- Holds a lithium pouch cell in a toy drone without hard contact: one pad under the cell, one on top.
- Cell: 17 x 27 x 6.5 mm, long edges rounded 1.5 mm, end edges chamfered 0.5 mm.
- Height from chassis floor to circuit board: 8.5 mm. Of this, 1 mm must stay free over the upper pad, as the cell swells with age.
- The lower pad has to keep the cell in place in flight and in falls; the cell weighs 5.5 g.
- The upper one guards the pouch from solder joints on the board's underside.
- One shape for both places; 400,000 a year.

The height settles the thickness: 8.5 - 6.5 - 1 leaves 1 mm for two pads, so each is 0.5 mm. Double-sided foam tape gives cushion and adhesive in one layer, and a steel-rule die cuts it cheaply.

The cell's rounded edges leave a flat 17 - 2 x 1.5 = 14 mm wide, and the pad takes all of it. In length it is 22 mm, 2.5 mm short of the cell at each end, so it need not be placed exactly and stays off the chamfers. Corners of 1.5 mm radius are less likely to peel than sharp ones.

The same piece serves on top: there its upper liner stays on, so it sticks to the cell only and faces the solder joints with a smooth skin.

CAD program (FreeCAD, mm):

```python
"""Cell pad."""

import FreeCAD as App
import Part
from FreeCAD import Vector

PAD_W, PAD_L, PAD_T, PAD_R = 14, 22, 0.5, 1.5

pad = Part.makeBox(PAD_W, PAD_L, PAD_T, Vector(-PAD_W / 2, -PAD_L / 2, 0))
corners = [e for e in pad.Edges if abs(e.CenterOfMass.z - PAD_T / 2) < 1e-6]
pad = pad.makeFillet(PAD_R, corners)

result = pad
Part.show(result)
```
